Design the inner half of a TT gear motor's case, 40,000 a year, dry indoor use; the datum is the middle of the output shaft, with the motor toward -x and the wheel toward +z, and a lid closes on it at z = 1.4 mm. It holds a 5.4 mm shaft at x = 0, whose collar runs at z = -7.9, a fixed 2 mm pin at x = -11 reaching down to z = -8.1, and on that pin a crown gear with its back at z = -4.4 and teeth at 6.2 to 7.25 mm radius, pressed down on the motor's side; the motor is 20 mm across with 15 mm flats, its face at x = -26.5 with a boss on it 6 mm across and 1.6 mm high, and an elastic strap with 5 mm windows pulls it in from behind. The outside face is at z = -9.4, the height 23 mm, and 3.1 mm mounting holes lie at x = -20.3, y = ±8.75; the wheel adds 2.5 N at z = 27.3.

So many seats in one part call for moulding. I use ABS with walls of about 1.3 mm and mostly 1 degree of draft, drawn along z.

The shaft runs in a plain 5.6 mm hole. With the other bearing in the lid, the wheel's load gives 2.5 × 18.55 / 17.5 = 2.7 N here, or about 0.5 MPa.

The gear pin stands in a 5.2 mm boss. Its seat is 2.1 mm wide with three crush ribs, so the pin is held without stretching the boss, and the floor stops it. The boss also carries the crown gear's back. A second post, 2 mm across, stands under the loaded teeth at x = -17.7, so the gear can't tip out of mesh.

Two ribs in the neck press on the motor's flat, to keep its pinion from lifting. A hook outside takes the strap. Four 1.8 mm pegs locate the lid, and two sunk holes pass its screws. A lug with a 2.8 mm hole ends the nose.

CAD program (FreeCAD, mm):

```python
"""Case base."""

import math
import FreeCAD as App
import Part
from FreeCAD import Vector

CASE_W, CASE_H, CASE_NOSE, CASE_BACK, CASE_R, CASE_EDGE_R = 18.8, 23, 11.2, -26, 4.5, 0.8
WALL, SEAM = 1.3, 1.4
DRAFT, PIN_DRAFT, SHUT_OFF_DRAFT = 1, 0.55, 3
MOUNT_X, MOUNT_PITCH, MOUNT_D, MOUNT_BOSS_D = -20.3, 17.5, 3.1, 5.4  # TT gear motor mounting holes
NECK_END, NECK_D, NECK_FLATS, NECK_PLAY = -38.5, 22.6, 17.4, 0.2
HOOK_X, HOOK_L, HOOK_TOP_L, HOOK_W, HOOK_H = -31.6, 3.6, 1.8, 4.4, 2
LUG_L, LUG_W, LUG_HOLE_D = 5, 5, 2.8
NECK_RIB_PITCH, NECK_RIB_L, NECK_GRIP = 7, 8, 0.06  # two ribs in each half grip the motor across its flats
PEGS = ((8.2, 8.5), (-24.1, 9.3))
PEG_D = 1.8
PEG_H = 2.4
PEG_BOSS_D = 3.8
CASE_SCREW_X = -23.2
CASE_SCREW_Y = 5.4
SCREW_CLEAR_D = 2.35
SCREW_BOSS_D = 5
SCREW_SINK_D = 4.1
SCREW_SINK = 2.6
PIN_D = 2
PRESS_BOSS_D, THRUST_POST_D = 5.2, 2
SEAT = 0.1
RUN = 0.15
PIN_CRUSH = 0.2
RIB_R = 0.4
RIB_RAMP = 0.8
CENTRES = 11
CROWN_Z = -4.4
CROWN_TOOTH = ((6.2, 1.1, 0.42), (7.25, 1.6, 0.2))  # radius, root width and tip width at each end of a tooth
SHAFT_D = 5.4
SHAFT_PLAY = 0.2
LEAD_IN = 0.3
MOTOR_X = -26.5
MOTOR_D = 20
MOTOR_FLATS = 15
FRONT_BOSS_D = 6
FLOOR = CASE_W / 2 - WALL
GEAR_PIN_Z = -FLOOR
CASE_DEPTH = CASE_W / 2 + SEAM
DOWN = Vector(0, 0, -1)


def polar(radius, degrees):
    return radius * math.cos(math.radians(degrees)), radius * math.sin(math.radians(degrees))


def lean(height, degrees=DRAFT):
    """How far a drafted face leans over that height."""
    return height * math.tan(math.radians(degrees))


def both_sides(x, y):
    return (x, -y), (x, y)


def drafted_pin(x, y, z, radius, height, degrees=DRAFT):
    """An upright cone that narrows with draft. It goes down if its height is negative."""
    length = abs(height)
    return Part.makeCone(radius, radius - lean(length, degrees), length, Vector(x, y, z), Vector(0, 0, height / length))


def chamfer_top(shape, z):
    return shape.makeChamfer(LEAD_IN, [e for e in shape.Edges if e.CenterOfMass.z > z - 0.01])


def crush_rib(start, length):
    """A round rib for a socket that goes down from z = 0. A ramp leads up to its full height, which it has from start on."""
    foot = start - RIB_RAMP
    ramp = Part.makeCone(RIB_R / 2, RIB_R, RIB_RAMP, Vector(0, 0, -foot), DOWN)
    return ramp.fuse(Part.makeCylinder(RIB_R, length - start, Vector(0, 0, -start), DOWN))


def bore(diameter, length, z):
    """A hole that goes down from its mouth at z, with a lead-in."""
    mouth = Vector(0, 0, z)
    hole = Part.makeCylinder(diameter / 2, length, mouth, DOWN)
    return hole.fuse(Part.makeCone(diameter / 2 + LEAD_IN, diameter / 2, LEAD_IN, mouth, DOWN))


def barrel(diameter, flats, start, end):
    """The base's share of a flatted barrel along x. Its sides run on to the seam with draft."""
    radius = diameter / 2
    y, z = polar(radius, -DRAFT)
    top = y + lean(SEAM - z)
    left, right = Vector(start, -y, z), Vector(start, y, z)
    top_left, top_right = Vector(start, -top, SEAM), Vector(start, top, SEAM)
    profile = Part.Wire([
        Part.Arc(left, Vector(start, 0, -radius), right).toShape(),
        Part.LineSegment(right, top_right).toShape(),
        Part.LineSegment(top_right, top_left).toShape(),
        Part.LineSegment(top_left, left).toShape(),
    ])
    body = Part.Face(profile).extrude(Vector(end - start, 0, 0))
    return body.common(Part.makeBox(end - start, 2 * diameter, flats, Vector(start, -diameter, -flats / 2)))


def trim(shape, x, z, slope, far):
    """Cut off the side towards x = far, at a sloping plane through (x, z)."""
    low, high = [Vector(x + slope * (end - z), -CASE_H, end) for end in (-CASE_W, CASE_W)]
    outline = Part.makePolygon([low, high, Vector(far, -CASE_H, CASE_W), Vector(far, -CASE_H, -CASE_W), low])
    return shape.cut(Part.Face(outline).extrude(Vector(0, 2 * CASE_H, 0)))


def rectangle(x_min, x_max, width, z):
    y = width / 2
    return Part.makePolygon([Vector(x_min, -y, z), Vector(x_max, -y, z), Vector(x_max, y, z), Vector(x_min, y, z), Vector(x_min, -y, z)])


def case_outline(inset, z):
    back, nose, side, r = CASE_BACK + inset, CASE_NOSE - inset, CASE_H / 2 - inset, CASE_R - inset
    bend = r * (1 - math.sqrt(0.5))
    a, b, c = Vector(back, -side, z), Vector(nose - r, -side, z), Vector(nose, r - side, z)
    d, e, f = Vector(nose, side - r, z), Vector(nose - r, side, z), Vector(back, side, z)
    return Part.Wire([
        Part.LineSegment(a, b).toShape(),
        Part.Arc(b, Vector(nose - bend, bend - side, z), c).toShape(),
        Part.LineSegment(c, d).toShape(),
        Part.Arc(d, Vector(nose - bend, side - bend, z), e).toShape(),
        Part.LineSegment(e, f).toShape(),
        Part.LineSegment(f, a).toShape(),
    ])


def case_outside():
    """The outer shape of the case base, still solid."""
    neck = -NECK_FLATS / 2
    case = Part.makeLoft([case_outline(0, SEAM), case_outline(lean(CASE_DEPTH), -CASE_W / 2)], True, True)
    case = case.makeFillet(CASE_EDGE_R, [
        e for e in case.Edges
        if e.CenterOfMass.z < -CASE_W / 2 + 0.01 and e.CenterOfMass.x > CASE_BACK + 1
    ])
    neck_barrel = barrel(NECK_D, NECK_FLATS, NECK_END - WALL, CASE_BACK + WALL / 2)
    neck_barrel = trim(neck_barrel, NECK_END, SEAM, -lean(1, SHUT_OFF_DRAFT), NECK_END - CASE_W)
    case = case.fuse(neck_barrel).removeSplitter()
    # hook for the strap, with a ramp behind it
    hook_top = HOOK_X - lean(HOOK_H)
    hook = Part.makeLoft([
        rectangle(HOOK_X - HOOK_L, HOOK_X, HOOK_W, neck),
        rectangle(hook_top - HOOK_TOP_L, hook_top, HOOK_W - 2 * lean(HOOK_H), neck - HOOK_H),
    ], True, True)
    # end lug, and sinks for the screw heads
    inset = lean(2 * SEAM)
    lug = Part.makeLoft([
        rectangle(CASE_NOSE - WALL / 2, CASE_NOSE + LUG_L, LUG_W, SEAM),
        rectangle(CASE_NOSE - WALL / 2 + inset, CASE_NOSE + LUG_L - inset, LUG_W - 2 * inset, -SEAM),
    ], True, True)
    case = case.fuse(hook).fuse(lug).removeSplitter()
    for x, y in both_sides(CASE_SCREW_X, CASE_SCREW_Y):
        case = case.cut(drafted_pin(x, y, -CASE_W / 2, SCREW_SINK_D / 2, SCREW_SINK))
    return case


def room_corners():
    """Centres and radii of the arcs round the gear room, anticlockwise. Bosses have a negative radius."""
    r = WALL / 2
    nose, back, side = CASE_NOSE - WALL - r, CASE_BACK + WALL + r, CASE_H / 2 - WALL - r
    peg_x, peg_y = PEGS[0]
    mount_y = MOUNT_PITCH / 2

    def reach(boss_d, offset):
        return math.sqrt((boss_d / 2 + r) ** 2 - offset ** 2)

    # the round between the mounting boss and the screw boss touches both
    mount = Vector(MOUNT_X, mount_y, 0)
    gap = Vector(CASE_SCREW_X, CASE_SCREW_Y, 0) - mount
    distance = gap.Length
    along = ((MOUNT_BOSS_D / 2 + r) ** 2 - (SCREW_BOSS_D / 2 + r) ** 2 + distance ** 2) / (2 * distance)
    across = reach(MOUNT_BOSS_D, along)
    between = mount + gap * (along / distance) + Vector(-gap.y, gap.x, 0) * (across / distance)

    # the corners behind the bosses are filled, and carry the pegs
    corners = [
        (nose, peg_y - reach(PEG_BOSS_D, nose - peg_x), r),
        (peg_x, peg_y, -PEG_BOSS_D / 2),
        (peg_x - reach(PEG_BOSS_D, side - peg_y), side, r),
        (MOUNT_X + reach(MOUNT_BOSS_D, side - mount_y), side, r),
        (MOUNT_X, mount_y, -MOUNT_BOSS_D / 2),
        (between.x, between.y, r),
        (CASE_SCREW_X, CASE_SCREW_Y, -SCREW_BOSS_D / 2),
        (back, CASE_SCREW_Y - reach(SCREW_BOSS_D, CASE_SCREW_X - back), r),
    ]
    return corners + [(x, -y, radius) for x, y, radius in reversed(corners)]


def room_outline(inset, z):
    arcs = [(Vector(x, y, z), radius - inset) for x, y, radius in room_corners()]
    joints = []
    for (a, r), (b, s) in zip(arcs, arcs[1:] + arcs[:1]):
        step = b - a
        step = step * (1 / step.Length)
        if r * s > 0:
            out = Vector(step.y, -step.x, 0)
        else:
            out = step if r > 0 else step * -1
        joints.append((a + out * r, b + out * s))
    edges = []
    for i, (centre, radius) in enumerate(arcs):
        start, (end, following) = joints[i - 1][1], joints[i]
        middle = (start - centre) + (end - centre)
        middle = centre + middle * (abs(radius) / middle.Length)
        edges.append(Part.Arc(start, middle, end).toShape())
        if (following - end).Length > 0.001:
            edges.append(Part.LineSegment(end, following).toShape())
    return Part.Wire(edges)


def case_shell():
    """Gear room, motor seat, shaft bearing and mounting holes."""
    case = case_outside()
    room = Part.makeLoft([room_outline(0, SEAM), room_outline(lean(CASE_DEPTH - WALL), -FLOOR)], True, True)
    room = room.makeFillet(WALL / 3, [e for e in room.Edges if e.CenterOfMass.z < -FLOOR + 0.01])
    case = case.cut(room)
    # seat of the 130 motor: its can, and its front boss in the bulkhead
    can = barrel(MOTOR_D + NECK_PLAY, MOTOR_FLATS + NECK_PLAY, NECK_END - WALL, CASE_BACK)
    case = case.cut(trim(can, MOTOR_X, -MOTOR_FLATS / 2, lean(1), 0))
    case = case.cut(barrel(FRONT_BOSS_D + RUN, CASE_W, MOTOR_X - WALL, CASE_SCREW_X + WALL))
    # ribs that grip the can's flats, so that the pinion can't lift off the crown gear
    for x, y in both_sides(NECK_END + WALL, NECK_RIB_PITCH / 2):
        z = -((MOTOR_FLATS - NECK_GRIP) / 2 + RIB_R)
        neck_rib = Part.makeCylinder(RIB_R, NECK_RIB_L, Vector(x, y, z), Vector(1, 0, 0))
        neck_rib = neck_rib.makeChamfer(RIB_R / 2, [e for e in neck_rib.Edges if isinstance(e.Curve, Part.Circle)])
        case = case.fuse(neck_rib)
    # boss for the gear pin
    case = case.fuse(drafted_pin(-CENTRES, 0, -FLOOR, PRESS_BOSS_D / 2, CROWN_Z + FLOOR)).removeSplitter()
    case = case.cut(bore(SHAFT_D + SHAFT_PLAY, WALL, -FLOOR))
    for x, y in both_sides(MOUNT_X, MOUNT_PITCH / 2):
        case = case.cut(drafted_pin(x, y, -CASE_W / 2, MOUNT_D / 2, CASE_DEPTH, -PIN_DRAFT))
    return case


def peg_places():
    return [place for peg in PEGS for place in both_sides(*peg)]


peg = chamfer_top(drafted_pin(0, 0, 0, PEG_D / 2, PEG_H), PEG_H)
base = case_shell()
for x, y in peg_places():
    base = base.fuse(peg.translated(Vector(x, y, SEAM)))

# the tooth force seats the crown gear on the boss, and on this post under the motor pinion
(inner, *_), (outer, *_) = CROWN_TOOTH
post_h = CROWN_Z + FLOOR
post = drafted_pin(-CENTRES - (inner + outer) / 2, 0, -FLOOR, THRUST_POST_D / 2 + lean(post_h), post_h)
base = base.fuse(chamfer_top(post, CROWN_Z)).removeSplitter()

# seat of the gear pin, with three crush ribs and a floor that stops it
depth = CROWN_Z - GEAR_PIN_Z
mouth = Vector(-CENTRES, 0, CROWN_Z)
pin_r, sink_r = (PIN_D + SEAT) / 2, PIN_D / 2 + LEAD_IN
pin_seat = Part.makeCylinder(pin_r, depth, mouth, DOWN)
pin_seat = pin_seat.fuse(Part.makeCone(sink_r, pin_r, sink_r - pin_r, mouth, DOWN))
for angle in (0, 120, 240):
    x, y = polar((PIN_D - PIN_CRUSH) / 2 + RIB_R, angle)
    pin_seat = pin_seat.cut(crush_rib(LEAD_IN + RIB_RAMP, depth).translated(mouth + Vector(x, y, 0)))
base = base.cut(pin_seat)

for x, y in both_sides(CASE_SCREW_X, CASE_SCREW_Y):
    base = base.cut(drafted_pin(x, y, SEAM, SCREW_CLEAR_D / 2, -CASE_DEPTH, PIN_DRAFT))
base = base.cut(drafted_pin(CASE_NOSE + LUG_L / 2, 0, SEAM, LUG_HOLE_D / 2, -CASE_DEPTH, PIN_DRAFT))

result = base.removeSplitter()
Part.show(result)
```
